Each end of a roller carriage needs a plate that keeps dirt off the guide and holds its oilers. Datum: the rail's underside and centre plane.

- Rail: 80 × 40, with 12 mm rods at ±37.5, height 20. The plate must not touch either.
- Carriage end: 190 wide, heights 3 to 70. Threads: M10 at ±35, 55; M8 at ±74, 50; M4 at ±88, 10.
- Slot nuts must pass into the carriage's slots: on top at ±63 (10.5 mouth, 15 wide, 9 deep); in each side 12.5 and 30 below the top (8.5, 13, 8.5).
- On each side a felt, 8 thick and 12 high, wipes the rod and reaches out to ±68. A 0.5 mm steel sheet backs both felts.
- Oil enters from the front through nipples with 4 mm barbed shanks.
- The rail's end caps, 8.5 mm in radius round each rod, stop the carriage here.
- At most 15 thick; 1,200 a year.

Pockets, oil ways and slots in one plate, 1,200 times a year, call for injection moulding. PA6-GF30 is stiff enough to serve as the stop. The plate is parted at its back, with 1° of draft.

It is 12 mm thick and follows the carriage's outline, slots included. It clears the rail by 0.6 mm and the rods by 0.4. Screw heads sink flush or deeper.

All rooms open to the back. Each felt has a pocket that is open only toward its rod, and the steel sheet lies in a 0.5 mm recess and shuts it. In front of the outer part of each felt a small oil room leads from the nipple. It starts 10 mm from the rod's axis, so the wall that the end cap strikes stays 3.5 mm thick; elsewhere coring leaves 2 mm.

The cap overlaps the plate by only about 1.9 mm, so this stop suits slow contact only. The nipple holes are 3.9 mm, for a press fit.

CAD program (build123d, mm):

```python
"""C wiper plate."""

from math import radians, tan
from types import SimpleNamespace as Sizes
from build123d import *

DOWN = (0, 0, -1)
UP = (0, 0, 1)
BOTH = (-1, 1)
CLEAR = {3: 3.4, 4: 4.5, 5: 5.5, 6: 6.6, 8: 9, 10: 11}  # ISO 273 medium
HEAD = {3: 5.5, 4: 7, 5: 8.5, 6: 10, 8: 13, 10: 16}  # ISO 4762
EDGE_R = 2  # outer corners of the extrusions
WALL = 2
DRAFT = 1
BLEND = 0.8
PRESS = 0.1  # drive-in nipples
TOP_SLOT = Sizes(lip=3.5, wide=15, deep=9)  # M8 slot nuts on A, M10 on C; the mouth of C's is the ISO 273 fine clearance
SIDE_SLOT = Sizes(mouth=8.5, lip=3, wide=13, deep=8.5)  # M6 slot nuts
NIPPLE = Sizes(head=6, high=2, shank=4, long=2, bore=1.5, seat=4, rib=0.2)  # DIN 3405 drive-in nipple
ROLLER = Sizes(bore=12, d=35, wide=15.9, hub=18)  # LFR 5201 track roller
SHIM = 1
SHIM_POCKET = 0.5
WIPE_GAP = 0.6
ROD_GAP = 0.4
FELT = Sizes(high=12, past=3.5, press=0.6)  # past: beyond the nipple; press: on the rod
OIL_ROOM = Sizes(high=10, from_rod=10)  # between nipple and felt; the wall toward the rod stays thick for the end stop
BACKING = Sizes(thick=0.5, play=0.2)  # shuts the felts' pockets
A = Sizes(rail_w=60, rail_h=60, length=744, rod=10, rod_z=45, roller_x=48, roller_reach=20.65, roller_y=53,
          width=144, top=79, bottom=31, body=148, plate=10, bay=67, slot_x=48, slot_mouth=10, side_slots=(),
          screws=[(25.5, 69, 8)], nipple=(50, 43), felt=6, backing=140, at=35)
C = Sizes(rail_w=80, rail_h=40, length=400, rod=12, rod_z=20, roller_x=59.25, roller_reach=21.75, roller_y=79,
          width=190, top=70, bottom=3, body=202, plate=12, bay=80, slot_x=63, slot_mouth=10.5, side_slots=(12.5, 30),
          screws=[(35, 55, 10), (74, 50, 8), (88, 10, 4)], nipple=(64.5, 17.5), felt=8, backing=168, at=21)
A.pockets = [(1, 18.5, 62.7, 77), (32.7, 57.5, 53, 68), (32.7, 38.5, 66, 77), (59, 70, 53, 77), (55.5, 70, 33, 51.5), (32.7, 54, 33, 37)]
C.pockets = [(1, 34.2, 42.7, 68), (35.8, 53.5, 42.7, 68), (43.2, 65, 28.5, 41.2), (55, 65, 42.7, 52), (55, 69.5, 48, 59), (72.5, 84.5, 50.8, 68),
             (66.5, 84.5, 33, 45), (76, 84.5, 40, 49.2), (70, 93, 16, 31.5), (66.5, 73, 28.5, 31.5), (43.2, 84, 5, 11.5), (70, 84, 8, 14.5)]
for unit in (A, C):
    unit.top_slot = Sizes(mouth=unit.slot_mouth, **vars(TOP_SLOT))
    unit.rod_x = unit.roller_x - unit.roller_reach
    unit.shim_seat = unit.rod_z + ROLLER.wide / 2 + SHIM
    unit.shoulder = unit.shim_seat - SHIM_POCKET
    unit.rollers = [(sx * unit.roller_x, sy * unit.roller_y) for sx in BOTH for sy in BOTH]
    unit.ports = [(sx * x, z, m) for x, z, m in unit.screws for sx in BOTH]
    unit.stroke = unit.length - unit.body - 2 * unit.plate
ABOVE = (Align.CENTER, Align.CENTER, Align.MIN)
STANDING, HANGING = (Align.CENTER, Align.MIN), (Align.CENTER, Align.MAX)
CUT = Mode.SUBTRACT


def facing(point, way):
    return Location(Plane(origin=point, z_dir=way))


def holes(spots, way, *steps):
    """Stepped holes from each spot along way; a step is (diameter, depth)."""
    with Locations(*[facing(spot, way) for spot in spots]):
        for d, depth in steps:
            Cylinder(d / 2, depth, align=ABOVE, mode=CUT)


def cones(spots, way, d_from, d_to, depth, mode=CUT):
    with Locations(*[facing(spot, way) for spot in spots]):
        Cone(d_from / 2, d_to / 2, depth, align=ABOVE, mode=mode)


def drafted(depth):
    """What a diameter loses over depth in the mould."""
    return 2 * depth * tan(radians(DRAFT))


def pair(x, z):
    return Locations((-x, z), (x, z))


def t_slots(slot, places):
    """T-slots; a place is (x, z, turn), and turn 0 opens upward."""
    with Locations(*[Location((x, z), turn) for x, z, turn in places]):
        Rectangle(slot.mouth, 2 * slot.lip + 1, mode=CUT)
        with Locations((0, -slot.lip)):
            RectangleRounded(slot.wide, slot.deep - slot.lip, 0.8, align=HANGING, mode=CUT)


def front_edges(moulding):
    return moulding.faces().sort_by(Axis.Z)[-1].outer_wire().edges()


def slot_places(unit):
    top = [(s * unit.slot_x, unit.top, 0) for s in BOTH]
    return top, [(s * unit.width / 2, unit.top - drop, -90 * s) for s in BOTH for drop in unit.side_slots]


def wrap_outline(unit, gap):
    """What carriage and wiper plate share: the U round the rail, with its slots."""
    with BuildSketch() as outline:
        with Locations((0, unit.bottom)):
            RectangleRounded(unit.width, unit.top - unit.bottom, EDGE_R, align=STANDING)
        with Locations((0, unit.rail_h + gap)):
            RectangleRounded(unit.rail_w + 2 * gap, 2 * unit.rail_h, EDGE_R + gap, align=HANGING, mode=CUT)
        for slot, places in zip((unit.top_slot, SIDE_SLOT), slot_places(unit)):
            if places:
                t_slots(slot, places)
    return outline.sketch


def felt_box(unit):
    """Inner and outer x of the right-hand felt's pocket."""
    return unit.rail_w / 2 + WIPE_GAP, unit.nipple[0] + FELT.past


def head_seat(unit, m):
    """Height of a screw head's seat above the wiper plate's back; at M8 and M10 the backing plate's recess takes 0.5 mm of it."""
    return min(unit.plate - m, 2 * WALL)


def wiper_body(unit):
    """The wiper plate before it is cored out. It lies on its back, at z = 0; heights above the rail's underside run along y."""
    with BuildPart() as body:
        with BuildSketch():
            add(wrap_outline(unit, WIPE_GAP))
            with pair(unit.rod_x, unit.rod_z):
                Circle(unit.rod / 2 + ROD_GAP, mode=CUT)
        extrude(amount=unit.plate, taper=DRAFT)
        round_the_rail = lambda p: abs(p.X) < unit.rod_x + unit.rod and p.Y < unit.rail_h + WALL
        fillet([edge for edge in front_edges(body) if not round_the_rail(edge.center())], BLEND)
        for x, z, m in unit.ports:
            deep = unit.plate - head_seat(unit, m)
            cones([(x, z, unit.plate)], DOWN, HEAD[m] + 0.4 + drafted(deep), HEAD[m] + 0.4, deep)
            holes([(x, z, 0)], UP, (CLEAR[m], unit.plate))
        holes([(s * unit.nipple[0], unit.nipple[1], unit.plate) for s in BOTH], DOWN, (NIPPLE.shank - PRESS, unit.plate))
    return body.part


def backing_recess(unit):
    """It keeps a wall's thickness from the wiper plate's outer edges and slots, and runs out into the rail's opening."""
    low, high = unit.bottom + WALL, unit.top - WALL
    with BuildSketch() as recess:
        with Locations((0, low)):
            Rectangle(unit.backing, high - TOP_SLOT.deep - low, align=STANDING)
            Rectangle(2 * (unit.slot_x - WALL) - TOP_SLOT.wide, high - low, align=STANDING)
        fillet(recess.vertices(), 1)
    return recess.sketch


def wiper_rooms(unit):
    """In the wiper plate's back: coring for an even wall, the backing plate's recess, and each felt's pocket with its oil room."""
    _, x1 = felt_box(unit)
    with BuildPart() as rooms:
        for left, right, low, high in unit.pockets:
            with BuildSketch():
                with pair((left + right) / 2, (low + high) / 2):
                    RectangleRounded(right - left, high - low, 1)
            extrude(amount=unit.plate - WALL, taper=DRAFT)
        for x, z, m in unit.ports:  # screw bosses
            cones([(x, z, 0)], UP, HEAD[m] + 2 * WALL, HEAD[m] + 2 * WALL + drafted(unit.plate), unit.plate)
        extrude(backing_recess(unit), BACKING.thick, taper=DRAFT)
        for x0, high, deep in ((unit.rod_x, FELT.high, BACKING.thick + unit.felt), (unit.rod_x + OIL_ROOM.from_rod, OIL_ROOM.high, unit.plate - WALL)):
            with BuildSketch():
                with pair((x0 + x1) / 2, unit.rod_z):
                    RectangleRounded(x1 - x0, high, 0.5)
            extrude(amount=deep, taper=DRAFT)
    return rooms.part


def cored(body, rooms):
    with BuildPart() as moulding:
        add(body)
        add(rooms, mode=CUT)
    return moulding.part


unit = C

result = cored(wiper_body(unit), wiper_rooms(unit))
```
